- Fixed arm on a round bearing hub. It holds a spring bolt that locks a turning glass frame, and the ear of that frame's friction brake.
- Datum: the hub's axis and the brake's rear face. Seen from behind, x is to the right and z up.
- Hub: 110 mm in diameter, already built into the head; it carries this part.
- Bolt guide: a round boss, 42 mm in diameter, at (−105, 0), held by this part.
- Brake ear: two M12 bolts at (−74.5, 57.6) and (−43.8, 83.3), clamped against this part at the datum face.
- Free room: 60 mm behind the datum face.
- Lock load: 625 Nm about the hub, 6 kN on the bolt's tip, 34 mm ahead of the datum face.
- Brake load: 650 Nm.
- 100 a year, used outdoors.

The bolt guide and the brake's ear both lie on the hub's left, so the bracket is a saddle and not a full ring. It hugs the hub over 115° and goes on from the side when the hub is already welded to its neighbours.

The bolt's tip stands ahead of the plate and twists it. With 15 mm of thickness the arm to mid-plate is 41.5 mm, so 6 kN gives 249 Nm. The section beside the boss is at least 74 mm wide, and torsion comes to 51 MPa at most. S355 allows some 205 in shear.

That width leaves about 16 mm of plate round the boss's hole. The hole is 42.4 mm, so the boss slips in before welding.

The brake's bolts pass 13.5 mm holes, whose centres lie at least 15 mm from the edge. Their play lets the brake centre itself before they are tightened. Flat laser-cut plate gives the outline and the boss's hole in one cut; the two bolt holes are drilled after welding, so that heat cannot move them.

The part in CadQuery (millimetres):

```python
"""Lock bracket. A saddle on the hub, which carries the lock's boss and the brake's ear.

Drawn flat: y here is the brief's z, and z runs to the rear from the datum face.
"""

import math
import cadquery as cq

CLEAR = {3: 3.4, 4: 4.5, 5: 5.5, 6: 6.6, 8: 9, 10: 11, 12: 13.5}  # ISO 273
ROTOR_HUB_D = 110
ROTOR_LOCK_R = 105
BRAKE_LEAN = 40
BRAKE_ANCHOR = (20, 92)
ANCHOR_EDGE = 18
LOCK_BRACKET_T = 15
LOCK_BRACKET_FEET = (100, 215)
LOCK_BOSS_AT = (-ROTOR_LOCK_R, 0)
LOCK_BOSS_D = 42


def polar(r, angle, about=(0, 0)):
    return about[0] + r * math.cos(math.radians(angle)), about[1] + r * math.sin(math.radians(angle))


def heading(a, b):
    return math.degrees(math.atan2(b[1] - a[1], b[0] - a[0]))


SIDES = (-1, 1)


def lobes(*circles):
    """A band drawn anticlockwise round circles (x, y, r), from a corner; r = 0 is a corner, a negative r a hollow."""
    outline = cq.Workplane("XY").moveTo(*circles[0][:2])
    for a, b in zip(circles, circles[1:] + circles[:1]):
        normal = heading(a, b) - math.degrees(math.acos((a[2] - b[2]) / math.dist(a[:2], b[:2])))
        if a[2]:
            outline = outline.tangentArcPoint(polar(a[2], normal, a), relative=False)
        outline = outline.lineTo(*polar(b[2], normal, b))
    return outline.close()


ANCHOR_HOLES = [(s * BRAKE_ANCHOR[0], BRAKE_ANCHOR[1]) for s in SIDES]

anchors = [polar(y, BRAKE_LEAN + 90, polar(x, BRAKE_LEAN)) for x, y in ANCHOR_HOLES]
upper, lower = ((*polar(ROTOR_HUB_D / 2 + LOCK_BRACKET_T, a), 0) for a in LOCK_BRACKET_FEET)
shape = lobes((0, 0, 0), upper, (*anchors[1], ANCHOR_EDGE), (*LOCK_BOSS_AT, LOCK_BOSS_D / 2 + LOCK_BRACKET_T + 1), lower)

result = (
    shape.extrude(LOCK_BRACKET_T)
    .pushPoints([(0, 0)]).circle(ROTOR_HUB_D / 2).cutBlind(LOCK_BRACKET_T)
    .pushPoints([LOCK_BOSS_AT]).circle((LOCK_BOSS_D + 0.4) / 2).cutBlind(LOCK_BRACKET_T)
    .pushPoints(anchors).circle(CLEAR[12] / 2).cutBlind(LOCK_BRACKET_T)
)
```
